- Load hook of a toy crane; it also keeps the two side plates of the hook block apart.
- Datum: the axis of the block's pulley, which is 20 mm in diameter.
- The side plates' inner faces are 5 mm to each side of the middle. Each plate is 2.5 mm thick, with an upright slot 9.91 mm high and 2.5 mm wide centred 20 mm below the axis. The plates end 27 mm below it. Each is held on by a 2.3 x 5 mm tapping screw, whose head laps over it.
- The payload is 30 g, hung on by a child with a loop or ring.
- If someone holds the crane while the hook is caught, the stalled winch pulls with 18 N.
- Every millimetre of length below the axis is lost from the lifting height.
- Make 30,000 a year, cheap enough to post as a spare.

To save length and a joint, I make hook and spacer one piece, laser cut from 2.5 mm plywood. The head is a plate 10 mm wide and 14 mm high. Its 10 mm tabs go into the slots, its 2 mm shoulders set the gap, and a slit in each tab takes a tapping screw. The head's top is 13 mm below the axis, 3 mm clear of the pulley.

The bow is centred 37 mm below the axis, with a middle radius of 7.5 mm and a width of 3.6 mm. The load hangs in line with the shank, so the block stays upright. The lowest point is 46.3 mm below the axis.

At 0.3 N the bow is hardly stressed. At 18 N its side sees 18 x 7.5 / 5.4 = 25 MPa of bending, which the bow's curve raises to 30 MPa at the inner edge, and 2 MPa of tension. That makes 32 MPa, which is near the limit of thin plywood across its weaker grain, so it needs a pull test. I accept it, as the piece is a cheap spare.

The model, in build123d:

```python
"""Hook. The hook and the plate that spaces the block's side plates are one piece.

The origin is the centre of the bow, 37 mm below the pulley's axis, and y points up.
HOOK_TAB_Z and HOOK_Z are heights from the pulley's axis.
"""

import math
from build123d import *

T = 2.5
TAB = 10
LEAD_IN = 0.4  # on the corners of each tab
SLIT_W, SLIT_DEPTH = 1.8, 5.5
BLOCK_GAP = 10
HOOK_TAB_Z, HOOK_PLATE_H, HOOK_Z = -20, 14, -37
HOOK_R, HOOK_W = 7.5, 3.6  # radius of the bow's middle line
HOOK_BEND_R = 5


def sin(degrees):
    return math.sin(math.radians(degrees))


def cos(degrees):
    return math.cos(math.radians(degrees))


def outline(*points):
    """A polygon through the points, whichever way round they are given."""
    turn = sum(a[0] * b[1] - b[0] * a[1] for a, b in zip(points, points[1:] + points[:1]))
    return Polygon(*(points if turn > 0 else points[::-1]), align=None, mode=Mode.PRIVATE)


def tabs(*places, length=TAB, slit=False):
    """Adds a tab at each place on an edge, pointing along its y; a slit in it takes a screw's point."""
    right = (length / 2, 0), (length / 2, T - LEAD_IN), (length / 2 - LEAD_IN, T)
    tab = outline(*right, *((-x, y) for x, y in right[::-1]))
    with Locations(*places):
        add(tab)
        if slit:
            with Locations((0, T)):
                Rectangle(SLIT_W, SLIT_DEPTH, align=(Align.CENTER, Align.MAX), mode=Mode.SUBTRACT)


def at(x, y, angle=0):
    return Pos(x, y) * Rot(0, 0, angle)


def both_edges(width, y=0):
    """Places for a tab on the right and on the left edge of a plate."""
    return at(width / 2, y, -90), at(-width / 2, y, 90)


def plywood(sketch):
    with BuildPart() as plate:
        extrude(sketch, T)
    return plate.part


def hook_bow(shank_end):
    """A hook about the centre of its bow, open toward -x, with its shank running up to shank_end."""
    lean = math.degrees(math.acos(HOOK_BEND_R / (HOOK_R + HOOK_BEND_R))) - 20
    run = (HOOK_R * cos(lean) - HOOK_BEND_R * (1 - cos(lean))) / sin(lean)
    leave = Vector(HOOK_R * cos(lean), HOOK_R * sin(lean))
    bend = leave + Vector(-sin(lean), cos(lean)) * run
    neck = Vector(0, bend.Y + HOOK_BEND_R * sin(lean))
    with BuildSketch(mode=Mode.PRIVATE) as s:
        with BuildLine():
            CenterArc((0, 0), HOOK_R, 180, 180 + lean)
            Line(leave, bend)
            TangentArc(bend, neck, tangent=bend - leave)
            Line(neck, (0, shank_end))
            offset(amount=HOOK_W / 2, side=Side.BOTH)
        make_face()
    return s.sketch


bow = hook_bow(HOOK_TAB_Z - HOOK_Z)
with BuildSketch() as s:
    add(bow)
    with Locations((0, HOOK_TAB_Z - HOOK_Z)):
        Rectangle(BLOCK_GAP, HOOK_PLATE_H)
    tabs(*both_edges(BLOCK_GAP, HOOK_TAB_Z - HOOK_Z), slit=True)

result = plywood(s.sketch)
```
